- Carries two lamps, one on each side of a fisheye camera, and backs the camera's board.
- Datum: plate top, on the centreline, level with the rear of the camera's board.
- Camera: line of sight 8 mm up; two M2 × 8 screws, 22.6 mm apart, come from the front, through a bracket that is screwed to the plate, and end 3.3 mm behind the board. A 6 × 3 mm socket on the board needs its lead.
- Lamps: backs 1.5 mm behind the datum, centres 21 mm to each side and 14 mm up, leaning 45° with the outer end low. Each is 32.4 × 14 mm and takes two M2 screws from behind, 26.6 mm apart. Their backs are finned and need air.
- A lead from each lamp crosses the plate 12 mm from the centreline, with its plug already fitted.
- Load: 1 N for each lamp in a 10 g landing; 65 °C at the lamps.
- 400 needed a year.

I make this one flat piece in ASA, for the 65 °C, and print it on its back. The layers then run along the wings, which bend when a landing shakes the lamps.

The web is 3.4 mm thick. Along each lamp it stops at the centreline, with only a rounded strip 2.6 mm further out for the screws, so the outer part of the fins stays open to air. In the middle a seat stands 1.5 mm forward to meet the camera's board. It holds two inserts for the camera screws and has an 8 × 5 mm window for the socket.

The lamp leads lie in notches 4.8 mm wide at the foot. A plug would not go through a notch, so a slit 1.4 mm high opens each one to the side and the wires slip in. The part needs no screws of its own into the plate, because the camera screws clamp it to the camera's bracket.

The model, in OpenSCAD:

```openscad
// Lamp carrier, drawn in its place on the aircraft: the brief's datum lies at x 0, y -53.5, z 37, and the camera looks toward -y.

$fn = 96;
eps = 0.01;

ROTOR_X = 62.5;
ROTOR_Y = 47.5;
SKID_H = 6;
GUARD_T = 3;
POST_L = 25;
PLATE_T = 3;
GUARD_TOP = SKID_H + GUARD_T;
PLATE_Z = GUARD_TOP + POST_L;
DECK = PLATE_Z + PLATE_T;
SIDES = [-1, 1];
M2_PRINTED = 2.3;
INSERT_D = 3;
RING_R = 48.8;
SPOKE_ANGLE = 19;
BODY_POST = [ROTOR_X - RING_R * cos(SPOKE_ANGLE), ROTOR_Y + RING_R * sin(SPOKE_ANGLE)];
NAV_Z = 45;
NAV_TIP = -72.5;
NAV_L = 18;
NAV_BOARD_T = 1;
NAV_HOLES = 22.6;
NAV_BOARD_Y = NAV_TIP + NAV_L;
BARREL_D = 15.6;
EAR_R = 2.8;
LAMP_AT = [21, 51];
LAMP_BACK = -52;
LAMP_LEAN = 45;
LAMP_SCREWS = 26.6;
WING_T = 3.4;
WING_R = 2.6;
LEAD_NOTCH = [4.8, 4.2];
LEAD_NOTCH_X = 12;
LEAD_SLIT = 1.4;

// Where a point of a lamp's face lies, as x and z.
function lamp_point(side, along) =
    [side * (LAMP_AT[0] + along * cos(LAMP_LEAN)), LAMP_AT[1] - along * sin(LAMP_LEAN)];

back = LAMP_BACK + WING_T;
top = NAV_Z + BARREL_D / 2;

module rounded_rectangle(size, r) {
    offset(r = r)
        square([size[0] - 2 * r, size[1] - 2 * r], center = true);
}

module wing() {
    polygon([
        [0, DECK],
        [BODY_POST[0], DECK],
        lamp_point(1, LAMP_SCREWS / 4),
        lamp_point(1, -LAMP_SCREWS / 2),
        [BARREL_D / 2 - 1, top],
        [0, top]
    ]);
    hull()
        for (e = SIDES)
            translate(lamp_point(1, e * LAMP_SCREWS / 2))
                circle(WING_R);
}

// seat of the camera's board
module seat() {
    translate([0, NAV_Z]) {
        hull()
            for (s = SIDES)
                translate([s * NAV_HOLES / 2, 0])
                    circle(EAR_R);
        circle(BARREL_D / 2 - 0.4);
    }
}

module openings() {
    for (s = SIDES, e = SIDES)
        translate(lamp_point(s, e * LAMP_SCREWS / 2))
            circle(d = M2_PRINTED);
    translate([0, NAV_Z]) {
        rounded_rectangle([8, 5], 1);
        for (s = SIDES)
            translate([s * NAV_HOLES / 2, 0])
                circle(d = INSERT_D);
    }
    for (s = SIDES) {
        // the lamps' leads lie here
        translate([s * LEAD_NOTCH_X, DECK])
            rounded_rectangle([LEAD_NOTCH[0], 2 * LEAD_NOTCH[1]], 1.2);
        // they slip in from the side, with their plugs on
        translate([s * BODY_POST[0], DECK])
            square([LEAD_NOTCH[0], 2 * LEAD_SLIT], center = true);
    }
}

module carrier() {
    translate([0, back, 0])
        rotate([90, 0, 0])
            difference() {
                union() {
                    linear_extrude(WING_T) {
                        wing();
                        mirror([1, 0]) wing();
                    }
                    linear_extrude(back - NAV_BOARD_Y - NAV_BOARD_T)
                        seat();
                }
                translate([0, 0, -eps])
                    linear_extrude(10)
                        openings();
            }
}

carrier();
```
